- The grip with which a welder tightens and frees a torch's electrode.
- It goes over a plastic stem that carries the thread and the seal, and keeps the cap insulated from the live electrode.
- Stem: spigot 8.95 mm across and 36 mm long, above a shoulder 11.4 mm across on which the cap's end stands.
- 1 mm below that shoulder lies a fixed nut, 16 mm across at its top, which the cap must not rub.
- Torque: about 1 N m by gloved fingers, many times a day.
- Warm, dusty surroundings; it may be knocked against neighbouring pipes.
- 120 a year.

Gloved fingers need flutes, and cutting them one by one would cost more than the rest of the cap. So I start from fluted 6061 rod, 13 mm across with 16 shallow flutes 0.3 mm deep, and saw it to 67 mm. Only the hole and a 1 mm chamfer at the top remain to be made.

The hole is reamed to 9 mm and 36.5 mm deep, 0.5 mm more than the spigot, so the cap's end seats on the shoulder and not on the spigot's tip. That seat also keeps the 1 mm gap to the nut below. At the flutes 1.7 mm of wall remains, and above the hole the rod stays solid, which takes the knocks.

The cap is bonded on, with 0.025 mm a side for the glue. At 1 N m the bond sees 1,000 / (3.14 x 9 x 36 x 4.5) = 0.2 MPa, so it needs no pin that could bridge the insulation.

The model, in CadQuery:

```python
"""Back cap. Z runs up along the stem, whose shoulder, where the cap's end stands, is at Z = 158."""

import math
import cadquery as cq


def polar(radius, angle):
    return radius * math.cos(math.radians(angle)), radius * math.sin(math.radians(angle))


LEAD_IN = 0.4
BACK_CAP_LOW, BACK_CAP_TOP, BACK_CAP_D, BACK_CAP_CHAMFER, FLUTES, FLUTE_DEPTH = 158, 225, 13, 1, 16, 0.3
STEM_TOP = 194
STEM_D = 9


def reamed(z, d, depth):
    """A seat with a lead-in; a blind one is drilled on past the reamer's end."""
    return turned([
        (0, z),
        (d / 2 + LEAD_IN, z),
        (d / 2, z + LEAD_IN),
        (d / 2, z + depth),
        (d / 2 - 0.1, z + depth),
        (d / 2 - 0.1, z + depth + 1),
        (0, z + depth + 1),
    ])


def turned(profile):
    """Revolves a half section (radius, z) about Z."""
    return cq.Workplane("XZ").polyline(profile).close().revolve(360, (0, 0), (0, 1))


r = BACK_CAP_D / 2
# bonded on its stem
cap = cq.Workplane("XY", origin=(0, 0, BACK_CAP_LOW)).moveTo(*polar(r - FLUTE_DEPTH / 2, -90 / FLUTES))
for k in range(2 * FLUTES):
    cap = cap.threePointArc(
        polar(r - FLUTE_DEPTH * (k % 2), 180 * k / FLUTES),
        polar(r - FLUTE_DEPTH / 2, 180 * (k + 0.5) / FLUTES),
    )
cap = cap.close().extrude(BACK_CAP_TOP - BACK_CAP_LOW)
cap = cap.cut(turned([
    (r - BACK_CAP_CHAMFER, BACK_CAP_TOP),
    (r + 1, BACK_CAP_TOP - BACK_CAP_CHAMFER - 1),
    (r + 1, BACK_CAP_TOP),
]))
cap = cap.cut(reamed(BACK_CAP_LOW, STEM_D, STEM_TOP + 0.5 - BACK_CAP_LOW))

result = cap
```
